Two side rails carry the deck and shafts of a 157 g toy tank. Datum: mid-length, outer face, top edge; rear is positive.

- The deck lies on top. Its screws (2 mm tapping, reaching 6 mm below the top) are at ±35, 5 mm inboard. It has 1.9 mm locating holes at ±30, also 5 mm inboard.
- Shafts through the rails are 2 mm steel, 5 mm below the top: turning at ±65, and one at +50 that must sit tight.
- Steel hangers, 0.5 mm thick, lie on the outer face. Their 2 × 6 mm tapping screws are at ±30 and ±45, 5 mm down.
- Collars of 5.5 mm diameter run against the hangers. Those on the ±65 shafts need a running face equally far out.
- A 5.5 mm collar also bears on the inside at the +50 shaft.
- Free holes: 2 mm at 5 mm pitch, for use in other kits.
- 100,000 a year, left and right together.

Left and right need the same shaft positions, so I give both ends both sets of holes. One rail, turned end for end, then serves either side from one tool.

It is a 150 mm ABS moulding, a 10 × 10 mm angle with 1.8 mm walls. The mould's core forms the inside and one slide forms the top with its holes and pegs.

A 1.8 mm wall is too thin for a tapping screw. Each hanger screw therefore gets a 4 mm boss reaching 5.5 mm in from the outer face, the full length of screw left after the hanger. Each deck screw gets a pad with a 7 mm deep pilot hole. All pilots are 1.6 mm.

Turning shafts run in 2.15 mm holes; the fixed one is gripped at 1.97 mm. Round faces 0.5 mm proud at ±65 match the hangers, so every axle has the same end play. Two 1.85 mm pegs at ±30 locate the deck.

CAD program (FreeCAD, mm):

```python
"""Rail. The origin is the middle of the outer top edge. Both ends are alike, so one rail serves both sides."""

import math
import FreeCAD as App
import Part
from FreeCAD import Vector

PITCH = 5
GRID_HOLE = 2
SNUG_BORE = 1.97  # holds the countershaft with 35 N in each rail; ABS bears no more stretch
RUN_BORE = 2.15  # the rod turns in it
PILOT, PILOT_L = 1.6, 7  # for a 2 x 8 tapping screw
BOSS_D = 4  # round each tapping screw, so that it bites on two diameters
DOWEL_D = 1.85
DOWEL_H = 1.2
LEAD_IN = 0.3
DRAFT = 1
ROOT_R = 0.5
HANGER_SCREW_L = 6
COLLAR_D = 5.5
END_X, ROAD_X, COUNTER_X = 65, 37.5, 50
RAIL_L, RAIL_W, RAIL_WALL = 150, 10, 1.8
HANGER_T = 0.5
HANGER_SCREW_X = 1.5 * PITCH
RAIL_PAD_BLIND = 3  # the side hole that ends in a deck screw's pad
RAIL_DOWEL_X = 30
RAIL_MARK_D, RAIL_MARK_SUNK, RAIL_MARK_PITCH, RAIL_MARK_EDGE = 2.5, 0.05, 3 * PITCH, 2  # two rows of round marks on the top flange
DECK_SCREW_X = 35
SIDES = (-1, 1)
SLOPE = math.tan(math.radians(DRAFT))
DOWN, INWARD, OUTWARD = Vector(0, 0, -1), Vector(0, 1, 0), Vector(0, -1, 0)


def bore(diameter, z0, z1):
    """The room of a bore along z, with a lead-in at its lower and upper end."""
    r = diameter / 2
    points = [(0, z0), (r + LEAD_IN, z0), (r, z0 + LEAD_IN), (r, z1 - LEAD_IN), (r + LEAD_IN, z1), (0, z1), (0, z0)]
    profile = Part.Face(Part.makePolygon([Vector(x, 0, z) for x, z in points]))
    return profile.revolve(Vector(0, 0, 0), Vector(0, 0, 1), 360)


def dowel():
    """A locating peg that stands on z = 0."""
    peg = Part.makeCylinder(DOWEL_D / 2, DOWEL_H)
    return peg.makeChamfer(LEAD_IN, [e for e in peg.Edges if e.BoundBox.ZMin > DOWEL_H / 2])


def pad_outline(x, y, r):
    """The outline of a deck screw's pad at depth y, with corners of radius r."""
    half, low, high = BOSS_D / 2 - ROOT_R, ROOT_R - PILOT_L, -RAIL_WALL / 2 - ROOT_R
    centres = [Vector(x + half, y, high), Vector(x - half, y, high), Vector(x - half, y, low), Vector(x + half, y, low)]

    def on_corner(i, degrees):
        a = math.radians(degrees)
        return centres[i % 4] + Vector(r * math.cos(a), 0, r * math.sin(a))

    edges = []
    for i in range(4):
        start, middle, end = [on_corner(i, 90 * i + turn) for turn in (0, 45, 90)]
        edges.append(Part.Arc(start, middle, end).toShape())
        edges.append(Part.LineSegment(end, on_corner(i + 1, 90 * (i + 1))).toShape())
    return Part.Wire(edges)


RAIL_STATIONS = range(PITCH - RAIL_L // 2, RAIL_L // 2, PITCH)
HANGER_STATIONS = [side * (ROAD_X + k * HANGER_SCREW_X) for side in SIDES for k in SIDES]
RAIL_MARKS = [(side * x, y) for side in SIDES for first, y in ((RAIL_L / 2 - PITCH, RAIL_MARK_EDGE), (RAIL_L / 2 - 1.5 * PITCH, RAIL_W - RAIL_MARK_EDGE))
              for x in (first - k * RAIL_MARK_PITCH for k in range(5))]


def flange_wall(y):
    """The rail's top flange thins toward its inner edge."""
    return RAIL_WALL + (RAIL_W - y) * SLOPE


side_holes = {END_X: RUN_BORE, COUNTER_X: SNUG_BORE, **{x: PILOT for x in HANGER_STATIONS}}
root, boss_l = flange_wall(RAIL_WALL), HANGER_SCREW_L - HANGER_T

section = [(0, 0), (0, -RAIL_W), (RAIL_WALL, -RAIL_W), (RAIL_WALL, -root), (RAIL_W, -RAIL_WALL), (RAIL_W, 0), (0, 0)]
rail = Part.Face(Part.makePolygon([Vector(-RAIL_L / 2, y, z) for y, z in section])).extrude(Vector(RAIL_L, 0, 0))
corner = Vector(0, RAIL_WALL, -root)
rail = rail.makeFillet(ROOT_R, [e for e in rail.Edges if e.CenterOfMass.distanceToPoint(corner) < 0.01])
top_l = RAIL_L - 2 * RAIL_W * SLOPE
trapezoid = [(-RAIL_L / 2, 0), (RAIL_L / 2, 0), (top_l / 2, RAIL_W), (-top_l / 2, RAIL_W), (-RAIL_L / 2, 0)]
rail = rail.common(Part.Face(Part.makePolygon([Vector(x, y, 0) for x, y in trapezoid])).extrude(DOWN * RAIL_W))

# Inside the angle: a boss for each hanger screw and a pad for each deck screw
added = []
boss_h = boss_l - RAIL_WALL
for x in HANGER_STATIONS:
    added.append(Part.makeCone(BOSS_D / 2, BOSS_D / 2 - boss_h * SLOPE, boss_h, Vector(x, RAIL_WALL, -RAIL_W / 2), INWARD))
pad_end = (RAIL_W + BOSS_D) / 2
for side in SIDES:
    x = side * DECK_SCREW_X
    outlines = [pad_outline(x, RAIL_WALL, ROOT_R), pad_outline(x, pad_end, ROOT_R - (pad_end - RAIL_WALL) * SLOPE)]
    added.append(Part.makeLoft(outlines, True, True))
# Outside, behind the end pulleys: a thrust face that stands as proud as a hanger, so that all axles have the same end play
for side in SIDES:
    added.append(Part.makeCylinder(COLLAR_D / 2, HANGER_T, Vector(side * END_X, 0, -RAIL_W / 2), OUTWARD))

holes = []
for x in RAIL_STATIONS:
    screwed, size = abs(x) == DECK_SCREW_X, side_holes.get(abs(x), GRID_HOLE)
    top, side = Vector(x, RAIL_W / 2, 0), Vector(x, 0, -RAIL_W / 2)
    if abs(x) == RAIL_DOWEL_X:
        added.append(dowel().translated(top))
    else:
        holes.append(Part.makeCylinder((PILOT if screwed else GRID_HOLE) / 2, PILOT_L if screwed else root, top, DOWN))
    if abs(x) in (END_X, COUNTER_X):
        room = bore(size, -RAIL_WALL, HANGER_T if abs(x) == END_X else 0)
        holes.append(room.rotated(Vector(0, 0, 0), Vector(1, 0, 0), 90).translated(side))
    else:
        holes.append(Part.makeCylinder(size / 2, RAIL_PAD_BLIND if screwed else boss_l, side, INWARD))
for x, y in RAIL_MARKS:
    holes.append(Part.makeCylinder(RAIL_MARK_D / 2, RAIL_MARK_SUNK, Vector(x, y, 0), DOWN))

rail = rail.multiFuse(added).removeSplitter()
result = rail.cut(holes).removeSplitter()
Part.show(result)
```
